- Protects the shaft end of a servo motor that travels as a single parcel, and is thrown away at installation.
- Datum: the shaft's shoulder, on its axis.
- Shaft end: 32 mm across, 58 mm long, with a 1 mm chamfer and an empty 10 mm keyway that stops 6.5 mm short of the end. The shoulder is 40 mm.
- It has to keep packing dust off the ground surface and take knocks on the end.
- It must stay on when the parcel is shaken, and come off by hand without a tool or a scratch.
- From -20 °C in storage to a warm van.
- 10,000 a year, for pennies.

Soft LDPE can't scratch a ground shaft and stays tough at -20 °C. The cap is a plain injection-moulded cup with a 1 mm wall, parted and gated at its mouth.

It is 59 mm long and covers the shaft to within 3 mm of the shoulder. Its end wall stands 3 mm clear of the shaft's end, so a knock bends plastic before it reaches steel. At the mouth 0.8 mm stays open, so the cap holds off coarse dust only.

A bore that gripped all along would need a close size and a hard pull. Instead the cup has 0.55° of draft and is loose on the shaft. Six ribs near its closed end do the holding. They taper over 20 mm, so the shaft enters easily and meets about 0.25 mm of crush only at the end. This takes up the moulding's scatter, and a short pull frees the cap.

CAD program (CadQuery, mm):

```python
"""Shaft cap. Tapered crush ribs grip the end of the shaft.

z = 0 is the outside of the closed end, 62 mm out from the shaft's shoulder; the mouth faces -Z, toward the motor.
"""

import math
import cadquery as cq

CAP_D = 34.5
CAP_LENGTH = 59
CAP_R = 6
CAP_DRAFT = 0.55
CAP_WALL, CAP_RIBS, CAP_RIB_AT, CAP_RIB_R, CAP_RIB_LENGTH = 1, 6, 16.5, 0.8, 20  # the ribs stand about 0.25 into the shaft at its end


def tan(degrees):
    return math.tan(math.radians(degrees))


def revolved(points):
    """Half a section through (radius, z) corners, revolved about Z."""
    return cq.Workplane("XZ").polyline(points).close().revolve(360, (0, 0), (0, 1))


r, lean = CAP_D / 2, CAP_LENGTH * tan(CAP_DRAFT)
cap = (
    revolved([(0, 0), (r, 0), (r + lean, -CAP_LENGTH), (0, -CAP_LENGTH)])
    .faces(">Z").edges().fillet(CAP_R)
)
cavity = (
    revolved([(0, -CAP_WALL), (r - CAP_WALL, -CAP_WALL), (r + lean - CAP_WALL, -CAP_LENGTH), (0, -CAP_LENGTH)])
    .faces(">Z").edges().fillet(CAP_R - CAP_WALL)
)
rib = cq.Solid.makeCone(CAP_RIB_R, 0.2, CAP_RIB_LENGTH, dir=cq.Vector(0, 0, -1))
ribs = (
    cq.Workplane("XY", origin=(0, 0, -CAP_R / 2))
    .polarArray(CAP_RIB_AT, 180 / CAP_RIBS, 360, CAP_RIBS)
    .eachpoint(lambda loc: rib.moved(loc), useLocalCoordinates=True)
)

result = cap.cut(cavity.cut(ribs))
```
